This part closes the top of the robot's torso and carries its neck. x counts from the middle, y to the rear from the neck's axis, z up from the ground, in mm. The neck's parts stand on it at z 573.

Neighbours:
- Frame walls, outer faces at x ±182, top at z 566: M5 nuts at z 555, y −80, 40, 160. Behind y 182 another sheet covers them.
- Stiffening beam, 352 × 84 × 12: M5 from below at x ±60, ±112, ±166, y ±34.
- Pan housing on that beam: four M4 on a 47 mm circle, 3 mm dowel at y −23.5.
- Pan actuator at y −57: four M3 on 36 mm, 3 mm dowel at y −39.
- Shoulder cover: M5 at (±50, −112), (±80, 72).

Room: the bay's insulation ends at z 565. The shut door allows y −210 up to x 95, and y −130 at x 172. A rear cover stands at y 212.

A push of 200 N at z 736 is the worst load. Sixty a year.

There are only 8 mm between the bay's insulation and the neck's seat, so the deck is one 3 mm sheet of aluminium 5052 with no ribs below. Screw heads under it end at z 567. The push makes 200 × 163 mm = 33 N·m, and the beam on top takes that out to the walls.

The sheet is laser-cut and bent down at both sides. The flanges are 28 mm high and fit outside the frame's walls with 0.1 mm of play. They stop at y 178, clear of the sheet behind; the flat top runs on to y 208, narrowed to x ±172.

The front follows the door's three facets: y −202 in the middle, falling back at 45° to −121 at the sides.

The two dowel holes are reamed to a press fit, because they set the distance between the pan gears. M5 holes are 6 mm, for the play of a bent part. Powder coat finishes it, with the dowel holes plugged and the flanges' inner faces masked: a coat of 0.06 to 0.08 mm would spoil the press fit and take most of the 0.1 mm of play.

CAD program (CadQuery, mm):

```python
"""Neck deck."""

import cadquery as cq

CLEAR = {3: 3.4, 4: 4.5, 5: 5.5, 6: 6.6}
PRESS = 0.02
SHEET = 3
FLANGE = 26
FRAME_X = 182
FRAME_FRONT = -100
BACK_Y = 208
NECK_DECK_Z = 573
NECK_DECK_SCREWS = [(y, NECK_DECK_Z - 18) for y in (-80, 40, 160)]
DECK_BOSSES = [(s * x, y) for s in (1, -1) for x, y in ((50, -112), (80, 72))]
BAY_T = 1.5
MOUTH_X = 87
SEAL = (8, 6)
LID_POST_L = 25
SERVO_PCD = 36
GEAR_MODULE = 1.5
GEAR_TEETH = 46
PINION_TEETH = 30
PAN_SERVO_Y = -GEAR_MODULE * (GEAR_TEETH + PINION_TEETH) / 2
NECK_BEAM_SCREWS = [(a * x, b * 34) for x in (60, 112, 166) for a in (1, -1) for b in (1, -1)]
PAN_PCD = 47
DOWEL = (3, 8)
SERVO_DOWEL = 18
PAN_DOWELS = [(0, -PAN_PCD / 2), (0, PAN_SERVO_Y + SERVO_DOWEL)]
DOOR_WALL = 3.5
DOOR_TAPE = (40, 340, 1)
DOOR_Y = -228
CARRIER_Y = DOOR_Y + DOOR_WALL + DOOR_TAPE[2]
MOUTH_Y = CARRIER_Y + LID_POST_L + BAY_T + SEAL[1]


def nose(tip):
    """The front of a floor, which follows the door's three facets."""
    wide = FRAME_X - 10
    corners = [(wide, FRAME_FRONT + 5), (wide, tip + wide - MOUTH_X - 4), (MOUTH_X + 4, tip)]
    return (
        cq.Workplane("XY", origin=(0, 0, NECK_DECK_Z - SHEET))
        .polyline(corners + [(-x, y) for x, y in reversed(corners)])
        .close()
        .extrude(SHEET)
        .edges("|Z and (not >Y)")
        .fillet(6)
    )


def channel_block(half_width, top, radius):
    """A block as long as the flanges, with its two upper long edges rounded."""
    return (
        cq.Workplane("XY", origin=(0, FRAME_FRONT, low))
        .box(2 * half_width, BACK_Y - FLANGE - 4 - FRAME_FRONT, top - low, centered=(True, False, False))
        .edges("|Y and >Z")
        .fillet(radius)
    )


wide, low = FRAME_X + SHEET + 0.1, NECK_DECK_Z - FLANGE - 2

# the bent sheet, with its nose and back
part = channel_block(wide, NECK_DECK_Z, 2 * SHEET).cut(channel_block(wide - SHEET, NECK_DECK_Z - SHEET, SHEET))
part = part.union(nose(MOUTH_Y - 11))
part = part.union(
    cq.Workplane("XY", origin=(0, 0, NECK_DECK_Z - SHEET))
    .box(2 * (FRAME_X - 10), BACK_Y, SHEET, centered=(True, False, False))
)

# screws through both flanges
part = part.cut(
    cq.Workplane("YZ")
    .pushPoints(NECK_DECK_SCREWS)
    .circle((CLEAR[5] + 0.5) / 2)
    .extrude(wide + 1, both=True)
)

# holes through the deck
top = cq.Workplane("XY", origin=(0, 0, NECK_DECK_Z))
part = (
    part.copyWorkplane(top)
    .pushPoints(DECK_BOSSES + NECK_BEAM_SCREWS)
    .hole(CLEAR[5] + 0.5, SHEET)
    .copyWorkplane(top)
    .polarArray(PAN_PCD / 2, 45, 360, 4)
    .hole(CLEAR[4], SHEET)
    .copyWorkplane(top)
    .center(0, PAN_SERVO_Y)
    .polarArray(SERVO_PCD / 2, 45, 360, 4)
    .hole(CLEAR[3], SHEET)
    .copyWorkplane(top)
    .pushPoints(PAN_DOWELS)
    .hole(DOWEL[0] - PRESS, SHEET)
)

result = part
```
